- The part closes the underside of a micro servo, round the motor's lower end, the circuit board and the lead.
- Sizes in mm from the centre of the joint face, z up; the cover hangs below z = 0.
- Case above: 23 x 12, corners R0.8. Its inner edge has a recess 0.7 high, which starts 0.45 in from the outside, along the sides (to x = ±8.25) and the -x end (to y = ±2.85).
- Motor 10 across at (-5.55, 0), lower end at z = -6.4.
- Board 9.4 wide, x = -1.6 to 8.5, underside at -1.65, with components beneath; it must not drop.
- Flat lead, 3.6 x 1.2, leaves at the +x end under a wedge-shaped insert: 5.12 wide at z = 0, narrowing 3 degrees a side, with side keys 6.12 wide at x = 9.64 to 10.46. The lead is clamped against this cover, its underside at z = -6.6.
- Four 1.2 screws at (±10.2, ±4.7); heads 2.2 x 0.85 bear at z = -6.6 and may not stand proud.
- Nothing below z = -7.5. Dripping water, -10 to 50 C.
- 50,000 a year.

This is a tray that must also anchor a lead. PA6-GF30, injection moulded, is stiff enough with a 0.9 mm floor and walls of about 0.8 to 1.0 mm.

The floor's top lies at z = -6.6, so it supports the lead and leaves 0.2 mm under the motor. The corners step back 0.9 mm, which hides the 0.85 mm heads.

At the lead's end the tray stops short and leaves solid cheeks. The slot through them is a wedge of 3 degrees a side, 5.2 mm wide at the top, so the mould can shut off in it. Grooves in the cheeks take the insert's keys, and a pull on the lead ends there.

Four ledges, 0.8 mm wide, rise from the floor to 0.15 mm below the board and reach about 0.6 mm under its edges. A lip 0.6 mm high laps the seam along the sides and the far end. It is left out at the slot.

CAD program (build123d, mm):

```python
"""Bottom cover. Here z = 0 is its underside, and the joint face lies at z = 7.5."""

import math
from build123d import *

LENGTH = 23
WIDTH = 12
CORNER = 0.8
LOWER_SEAM = 7.5
DRAFT = 0.5
EDGE = 0.25
STEP_X, STEP_Y, STEP_HEIGHT = 9.0, 3.5, 0.9  # the corners step back for the screw heads
WALL, FLOOR, RIB, INNER_FILLET = 1.0, 0.9, 0.8, 0.3
LIP_INSET = 0.5
LIP_HEIGHT = 0.6
LIP_X = 8.2
LIP_Y = 2.8
SCREW_X, SCREW_Y, SCREW_BOSS = 10.2, 4.7, 1.45
SCREW_HEAD = 2.2
SCREW_HOLE = 1.4
MOTOR_X = -5.55
MOTOR_D = 10
POCKET_PLAY = 0.05
POT_RIBS = (2.8, 5.5)
BOARD_Z = 5.85
BOARD_PLAY = 0.15
BOARD_LEDGE = 4.1
GROMMET_WIDTH, GROMMET_WEDGE = 5.2, 3  # at the seam; degrees a side, so that the mould shuts off in the slot
GROMMET_BACK = 9.6
GROMMET_KEYS = 6.2
UP = (Align.CENTER, Align.CENTER, Align.MIN)
CORNERS = [(1, 1), (-1, 1), (-1, -1), (1, -1)]
SCREWS = [(sx * SCREW_X, sy * SCREW_Y) for sx, sy in CORNERS]
MOTOR = (MOTOR_X, 0)


def level(z):
    """A sketch plane that looks up."""
    return Plane.XY.offset(z)


def under(z):
    """A sketch plane that looks down."""
    return Plane((0, 0, z), x_dir=(1, 0, 0), z_dir=(0, 0, -1))


def lean(z):
    """How far the drafted outside stands back at height z."""
    return abs(z - LOWER_SEAM) * math.tan(math.radians(DRAFT))


def drafted(plan, wide, narrow, rounded=0):
    """A prism of the plan, true to size at height wide, drafted toward height narrow and rounded there."""
    with BuildPart() as prism:
        extrude(level(wide) * plan, amount=narrow - wide)
        walls = [face for face in prism.faces() if abs(face.normal_at().Z) < 0.5]
        draft(walls, level(wide) if narrow > wide else under(wide), DRAFT)
        if rounded:
            fillet(prism.edges().group_by(Axis.Z)[-1 if narrow > wide else 0], rounded)
    return prism.part


def outline(z, inset=0):
    """The case's plan at height z."""
    back = lean(z) + inset
    with BuildSketch() as plan:
        RectangleRounded(LENGTH - 2 * back, WIDTH - 2 * back, max(CORNER - back, 0.1))
    return plan.sketch


def room(z):
    """The plan inside the walls, less the four screw bosses."""
    with BuildSketch() as plan:
        Rectangle(LENGTH - 2 * (lean(z) + WALL), WIDTH - 2 * (lean(z) + WALL))
        with Locations([(sx * (SCREW_X - SCREW_BOSS + 2), sy * (SCREW_Y - SCREW_BOSS + 2)) for sx, sy in CORNERS]):
            RectangleRounded(4, 4, SCREW_BOSS, mode=Mode.SUBTRACT)
    return plan.sketch


def motor_plan(play=0):
    with BuildSketch() as plan:
        with Locations(MOTOR):
            Circle(MOTOR_D / 2 + play)
    return plan.sketch


def wall_ribs(inner):
    """Two ribs on each side wall, from y = inner outward."""
    with BuildSketch() as plan:
        with Locations([(x, side * (inner + WIDTH / 2 - LIP_INSET) / 2) for x in POT_RIBS for side in (-1, 1)]):
            Rectangle(RIB, WIDTH / 2 - LIP_INSET - inner)
    return plan.sketch


def lips(z, play=0, ends=(-1, 1)):
    """The lapped seam: the inner half of each wall between the screw bosses."""
    with BuildSketch() as plan:
        Rectangle(2 * (LIP_X + play), WIDTH)
        with Locations([(end * LENGTH / 4, 0) for end in ends]):
            Rectangle(LENGTH / 2, 2 * (LIP_Y + play))
        add(outline(z, LIP_INSET - play), mode=Mode.INTERSECT)
    return plan.sketch


def lead_slot(back, play=0):
    """A wedge through the wall, from x = back outward, with a key on each side that slides in the cheeks."""
    head, floor = GROMMET_WIDTH / 2 - play, FLOOR + play
    foot = head - (LOWER_SEAM - floor) * math.tan(math.radians(GROMMET_WEDGE))
    with BuildPart() as slot:
        with BuildSketch(Plane.YZ.offset(back)):
            Polygon((-foot, floor), (foot, floor), (head, LOWER_SEAM), (-head, LOWER_SEAM), align=None)
        extrude(amount=LENGTH / 2)
        with BuildSketch(mode=Mode.PRIVATE) as keys:
            with Locations((GROMMET_BACK + play, 0)):
                Rectangle(LENGTH / 2 - WALL - GROMMET_BACK - 2 * play, GROMMET_KEYS - 2 * play, align=(Align.MIN, Align.CENTER))
        add(drafted(keys.sketch, LOWER_SEAM, floor))
    return slot.part


cheek_x = SCREW_X - SCREW_BOSS
with BuildPart() as cover:
    add(drafted(outline(LOWER_SEAM), LOWER_SEAM, 0))
    fillet(cover.edges().group_by(Axis.Z)[0], EDGE)
    with BuildSketch():
        with Locations([(sx * (STEP_X + 2), sy * (STEP_Y + 2)) for sx, sy in CORNERS]):
            RectangleRounded(4, 4, SCREW_HEAD / 2)
    extrude(amount=STEP_HEIGHT, mode=Mode.SUBTRACT)
    # lip, and the room for the board and the motor's lower end
    extrude(level(LOWER_SEAM) * lips(LOWER_SEAM, ends=(-1,)), amount=LIP_HEIGHT)
    with BuildSketch(mode=Mode.PRIVATE) as tray:
        add(room(LOWER_SEAM))
        with Locations((cheek_x, 0)):
            Rectangle(LENGTH, WIDTH, align=(Align.MIN, Align.CENTER), mode=Mode.SUBTRACT)
    add(drafted(tray.sketch, LOWER_SEAM + LIP_HEIGHT, FLOOR, INNER_FILLET), mode=Mode.SUBTRACT)
    add(drafted(motor_plan(2.5 * POCKET_PLAY), LOWER_SEAM + LIP_HEIGHT, FLOOR, INNER_FILLET), mode=Mode.SUBTRACT)
    # ledges under the board's edges
    add([drafted(plan, FLOOR, BOARD_Z - BOARD_PLAY) for plan in wall_ribs(BOARD_LEDGE).faces()])
    # slot for the lead and its grommet
    add(lead_slot(cheek_x - WALL), mode=Mode.SUBTRACT)
    with Locations(SCREWS):
        Cylinder(SCREW_HOLE / 2, LOWER_SEAM, align=UP, mode=Mode.SUBTRACT)

result = cover.part
```
